- Clamps a plastic 3 mL syringe barrel in a heated aluminium block; turned by finger, without tools.
- Block: M4 tapped hole, square to the barrel's axis. From the block's front face it is 6.5 mm to the barrel's surface and 6.35 mm to the bore that holds the barrel.
- The screw must bear on the barrel before its head meets the block.
- A plastic knob is pressed on the outer end. Its recess is 10.0 mm across and 1.8 mm deep, and its outside is 16.5 mm across.
- Finger torque: up to 0.3 N·m.
- The block runs at 65 °C. Bare metal that fingers can touch may reach 55 °C, plastic 70 °C.
- Wiped with disinfectant.
- 900 a year.

The screw has to clamp a barrel and yet carry little heat to the fingers. Stainless 303 conducts about a tenth as well as aluminium, resists the wipes and turns cleanly from bar.

The shank is 7.2 mm long, so its tip meets the barrel while the head is still 0.7 mm off the block. Only 3.5 mm of it is full thread, five turns of M4, and all of that lies within the wall.

Between thread and head I neck it to 3 mm over 2.7 mm. That passes 16 × 7.1 / 2.7, or 0.042 W/K, where a plain 4 mm shank would pass 0.074. At 0.3 N·m the neck sees 57 MPa in torsion, well within the steel. For the rim that isn't enough. At 55 °C it would take in 0.042 × 10, or 0.42 W, while knob and rim, with 4.2 cm² in the air at some 15 W/m²K, shed only 0.19 W to a room at 25 °C. So the rim settles near 60 °C, and at 16 mm across, with its edge bare to the fingers, it would miss the limit by about 5 K. I keep it to 12 mm: it lies 2.25 mm inside the knob's edge, and still seats the knob on 1 mm all round the boss. The knob hangs 3.75 mm below the block, though, and from there a fingertip could still reach the rim. So I ask the knob's designer for a skirt round it, 12.2 mm across inside and 1.5 mm deep. Fingers then touch only plastic, which gets no hotter than the rim and may reach 70 °C. The temperatures of rim and knob are still to be tested.

The rim is 12 mm across and 1.5 mm thick, and gives the knob a flat seat. The boss on it is 10.08 mm for a press fit, knurled against turning, and 1.7 mm high so that it doesn't bottom in the recess.

The part in CadQuery (millimetres):

```python
"""Lock screw. An M4 shank, a neck that lets little heat through, a bright rim, and a knurled boss for the knob."""

import cadquery as cq

KNOB_SHANK = 7.2
KNOB_RIM = (12, 1.5)  # too hot to touch, so the knob needs a skirt round it
KNOB_NECK, KNOB_SEAT, KNOB_GRIP = (3, 2.7), (10, 1.8), 0.08

neck, length, rim, high = KNOB_NECK[0] / 2, KNOB_NECK[1], KNOB_RIM[0] / 2, KNOB_RIM[1]
boss, top = (KNOB_SEAT[0] + KNOB_GRIP) / 2, high + KNOB_SEAT[1] - 0.1
screw = (
    cq.Workplane("XZ")
    .polyline([(0, -KNOB_SHANK), (1.5, -KNOB_SHANK), (2, 0.5 - KNOB_SHANK), (2, -length - 0.5), (neck, -length), (neck, 0), (rim - 0.3, 0), (rim, 0.3), (rim, high),
               (boss, high), (boss, top - 0.3), (boss - 0.3, top), (0, top)])
    .close()
    .revolve(360, (0, 0, 0), (0, 1, 0))
)

result = screw
```
